Two long members run through the floor of a fighting robot's welded mild-steel frame. They carry the pneumatic ram, the gas bottle's cradle and the inner edges of the battery trays.

Distances run from the inner face of the hinge-end rail:
- The other end rail's face is at 650 mm. Both rails are 20 mm high.
- Cross members 20 mm square butt against one side at 221, 315, 576.5 and 626.5 mm.
- A skid is held from below at 600 mm by an M4 blind rivet nut that needs a 6 mm hole in a wall of up to 3 mm.
- A vertical 6 mm hole is wanted at 25 mm.
- Each shot pushes 2.3 kN down on each long member, through the last two cross members. At the end of a test shot there is an upward kick of about 8.5 N s.

Two are made a year.

Everything around it is welded mild steel 20 mm high, so S235 square tube of 20 x 20 x 2 mm fits flush. It is sawn square at 650 mm. The 2 mm wall also suits the rivet nut, which could not be set in solid bar.

The ram's push comes down on both sides of the skid. Half of 2.3 kN at 26.5 mm is 30 N m. At the section weakened by the rivet nut's hole that is about 50 MPa, far below yield. The upward kick is short and its effect has to be tested.

The rivet nut's 6 mm hole goes through the bottom wall only. The hole at 25 mm passes through both walls. All mouths are countersunk 0.5 mm to break their edges.

The model, in OpenSCAD:

```openscad
// Stringer.

$fn = 96;

TUBE = 20;
TUBE_R = 2;
TUBE_WALL = 2;
FRAME_L = 690;
RAM_SKID_Y = 620;
RIVET_NUT_D = 6;
LEAD_IN = 0.5;
ARMOUR_HOLE_D = 6;
FLOOR_HOLE_Y = 45;
UP = 1;
DOWN = -1;
eps = 0.01;

// The chamfer at the mouth of a bore.
module lead_in(d) {
    translate([0, 0, -eps])
        cylinder(r1 = d / 2 + LEAD_IN + eps, r2 = d / 2, h = LEAD_IN + eps);
}

// Square tube along x from 0 to length on its centre line.
module sawn_tube(length) {
    rotate([90, 0, 90])
        linear_extrude(length)
            difference() {
                offset(r = TUBE_R) offset(delta = -TUBE_R)
                    square(TUBE, center = true);
                square(TUBE - 2 * TUBE_WALL, center = true);
            }
}

// Hole in the one wall whose outside looks toward face; a countersink breaks the edge there.
module countersunk_from(x, face, d) {
    translate([x, 0, face * TUBE / 2])
        mirror([0, 0, face == UP ? 1 : 0]) {
            translate([0, 0, -eps])
                cylinder(d = d, h = TUBE_WALL + 2 * eps);
            lead_in(d);
        }
}

module down_through(x, d) {
    for (face = [UP, DOWN])
        countersunk_from(x, face, d);
}

difference() {
    sawn_tube(FRAME_L - 2 * TUBE);
    down_through(FLOOR_HOLE_Y - TUBE, ARMOUR_HOLE_D);
    countersunk_from(RAM_SKID_Y - TUBE, DOWN, RIVET_NUT_D);
}
```
